- What it does: holds four controls at the tail of a factory carrier and comes off with them for service.
- Datum: centre of the opening in the plastic rear cover, seen from behind; x right, y up.
- Cover: flat face, opening 250 × 90 mm, M4 threads at x = ±135, y = ±35.
- Controls, from right to left, all with 22 mm threaded necks:
  - battery disconnect: 48 mm knob, body 44 mm square behind, kept from turning by a nib to IEC 60947-5-1
  - charge socket: 34 mm cap
  - push button: 28 mm
  - key switch: 28 mm
- A stop button's 40 mm head is centred at x = −170, y = 8.
- Load: hands turning, pressing and pulling plugs.
- Indoors, wiped with cleaners.
- Yearly number: 120.

Hands twist and pull here, so the panel is steel: S235, 2 mm thick, laser-cut flat and powder-coated. It needs no bends, because the cover backs its edge all round.

At 290 × 110 mm it laps the opening by 20 mm at the ends, where the M4 screws pass through 4.5 mm holes, and by 10 mm above and below. Its left end stays 5 mm from the stop button's head. The corners have an 8 mm radius.

The four 22.5 mm holes lie in one row, 8 mm above the middle, at x = 95, 40, −10 and −55. That leaves 14 to 19 mm between the controls' rims, and the disconnect's body stays 8 mm inside the opening's edge. The disconnect's hole has a notch 3.2 mm wide, to the standard, so its nib stops the switch from turning with the knob.

The part in CadQuery (millimetres):

```python
"""Service panel."""

import cadquery as cq

BUTTON_HOLE = 22.5
PANEL_W, PANEL_H, PANEL_T, PANEL_Z, PANEL_LAP = 290, 110, 2, 222, 20  # service hatch
CONTROL_Z, DISCONNECT_Y, CHARGE_Y, BUTTON_Y, RELEASE_Y = 230, 95, 40, -10, -55
NOTCH_W, NOTCH_TO = 3.2, 24.1  # keeps the disconnect from turning, to IEC 60947-5-1
SIDES = (-1, 1)  # left, right
CLEAR = {3: 3.4, 4: 4.5, 5: 5.5, 6: 6.6, 8: 9}


def corners(length, width, x=0, y=0):
    return [(x + a * length / 2, y + b * width / 2) for a in SIDES for b in SIDES]


PANEL_SCREWS = corners(PANEL_W - PANEL_LAP, PANEL_H - 2 * PANEL_LAP)
CONTROLS = [(y, CONTROL_Z - PANEL_Z) for y in (DISCONNECT_Y, CHARGE_Y, BUTTON_Y, RELEASE_Y)]

notch_h = NOTCH_TO - BUTTON_HOLE / 2

panel = (
    cq.Workplane("XY")
    .box(PANEL_W, PANEL_H, PANEL_T, centered=(True, True, False))
    .edges("|Z")
    .fillet(8)
    .faces(">Z")
    .workplane(origin=(0, 0, 0))
    .pushPoints(PANEL_SCREWS)
    .hole(CLEAR[4])
    .faces(">Z")
    .workplane(origin=(0, 0, 0))
    .pushPoints(CONTROLS)
    .hole(BUTTON_HOLE)
    .faces(">Z")
    .workplane(origin=(0, 0, 0))
    .moveTo(CONTROLS[0][0], CONTROLS[0][1] + notch_h / 2)
    .rect(NOTCH_W, notch_h)
    .cutThruAll()
)

result = panel
```
